Between a post's flat steel side wall and the socket unit screwed onto it, rain must be kept out of the wall's openings at IP54 and -30 to +50 °C. Three concentric rims face the wall with a gap of 1.3 mm, set by hard stops: radii 42.2 to 43.7, about 44 to 45.7, and 57.2 to 59 mm from the socket's axis. A ring-shaped lamp board, radii 46.3 to 56.7, rests between them 2 mm off the wall, held by four 1.6 mm pegs on radius 48.8, 90° apart and the first 11.25° above horizontal on the right, seen from outside, that come down to the same 1.3 mm. Its plug passes a 15 x 8 mm slot in the wall, 51.5 mm below the axis, and the stops stand within radius 41. The yearly need is 2,000.

One flat ring can seal all three rims and bed the lamp board too. It is closed-cell EPDM foam, 2 mm thick and die cut. The rims squeeze it to 1.3 mm, by 35%, while the board rests on it at full height.

The ring runs from radius 41.2 to 59 mm. It ends level with the outermost rim, so nothing shows, and reaches 1 mm inside the innermost one, so that rim still lands fully on foam if the ring is laid a little off centre. It stays clear of the stops, which must bear on the wall itself to set the gap.

Four 3 mm holes clear the pegs, whose tips reach 0.7 mm into the foam's thickness. A slot the size of the wall's lets the plug through; it lies between the rims, so it opens no path from outside. On its own, the lowest peg hole would leave a web of only 0.8 mm beside this slot, which would tear when 2 mm foam is die cut. So a cut 3 mm wide joins hole and slot into one opening, still between the rims.

The model, in CadQuery:

```python
"""Socket gasket."""

import cadquery as cq

RIB = 1.5
SOCKET_GASKET_T = 2
LENS_R = 59
LENS_BORE_R = 44
LEDS = 16
RING_BOARD_R = (46.3, 56.7)
RING_POSTS = 4
RING_POST_R = 48.8
RING_POST_D = 3
RING_PLUG_R, RING_PLUG_SLOT = sum(RING_BOARD_R) / 2, (15, 8, 2)  # through gasket and wall, below the socket
SKIRT_R = (LENS_BORE_R - 0.3 - RIB, LENS_BORE_R - 0.3)  # the innermost rim, which seals on the gasket


def rounded(size, height):
    """A block on a rectangle (width, height, corner radius) about the origin."""
    return cq.Workplane("XY").rect(size[0], size[1]).extrude(height).edges("|Z").fillet(size[2])


gasket = (
    cq.Workplane("XY")
    .circle(LENS_R)
    .circle(SKIRT_R[0] - 1)
    .extrude(SOCKET_GASKET_T)
)
posts = (
    cq.Workplane("XY")
    .polarArray(RING_POST_R, 180 / LEDS, 360, RING_POSTS)  # clear of the lamp board's pegs
    .circle(RING_POST_D / 2)
    .extrude(SOCKET_GASKET_T)
)
plug = rounded(RING_PLUG_SLOT, SOCKET_GASKET_T).translate((0, -RING_PLUG_R, 0))

# The lowest peg hole is joined to the plug's slot; the web between them would be too thin to die cut.
hole = posts.solids("<Y").val().Center()
corner = cq.Vector(RING_PLUG_SLOT[0] / 2 - RING_PLUG_SLOT[2], RING_PLUG_SLOT[1] / 2 - RING_PLUG_SLOT[2] - RING_PLUG_R, 0)  # centre of the slot's near corner
side = (hole - corner).cross(cq.Vector(0, 0, 1)).normalized() * (RING_POST_D / 2)
link = (
    cq.Workplane("XY")
    .polyline([(p.x, p.y) for p in (corner - side, corner + side, hole + side, hole - side)])
    .close()
    .extrude(SOCKET_GASKET_T)
)

result = gasket.cut(posts).cut(plug).cut(link)
```
